- Foot of a water swivel on a robot's sheet-metal cover.
- Datum: swivel axis and the cover's top face; angles from the robot's rear, anticlockwise from above.
- A stainless spindle is welded in. Its 35.8 mm foot enters 2.5 mm from above, and a 44 mm barrel rests on top. The weld is made from below and must not touch the cover.
- Two pipe fittings leave the barrel 19 mm up, at 28 and 180 degrees. The corners of the largest hexagon that may be fitted turn 12.1 mm from the port's axis.
- Under the cover a stiffening bridge takes M6 press-in nuts. Nut centres must stay within 35 mm ahead of the axis.
- A hose arm tilts the spindle with 28 N m, in any direction.
- Constantly wet.
- 200 a year.

A 28 N m moment from any side suits a round flange with evenly spaced bolts. The base is an 80 mm disc of 304 plate, laser cut, which welds readily to the spindle. Four M6 bolts on a 31 mm radius share the moment; the worst takes about 28 / (2 × 0.031) = 450 N.

The thickness is 5 mm: the spindle's foot fills the upper half of the 36 mm hole, and the weld sits in the lower half, clear of the cover. It also leaves at least 1.9 mm under the turning hexagon.

A bolt head would stand in that hexagon's way, so the 6.6 mm holes are at 60, 150, 240 and 330 degrees, at least 30 degrees to the side of either port.

CAD program (build123d, mm):

```python
"""Swivel base."""

import math
from build123d import *

CUT = Mode.SUBTRACT
CLEAR = {3: 3.4, 4: 4.5, 5: 5.5, 6: 6.6, 8: 8.4}
BASE_D = 80
BASE_T = 5
BASE_HOLE = 36
SWIVEL_BOLTS = [(31 * math.cos(a), 31 * math.sin(a)) for a in map(math.radians, (60, 150, 240, 330))]


def rounds(plane, d, *spots):
    with BuildSketch(plane) as sketch:
        with Locations(*(spots or [(0, 0)])):
            Circle(d / 2)
    return sketch.sketch


with BuildPart() as base:
    extrude(rounds(Plane.XY, BASE_D), BASE_T)
    extrude(rounds(Plane.XY, BASE_HOLE), BASE_T, mode=CUT)
    extrude(rounds(Plane.XY, CLEAR[6], *SWIVEL_BOLTS), BASE_T, mode=CUT)

result = base.part
```
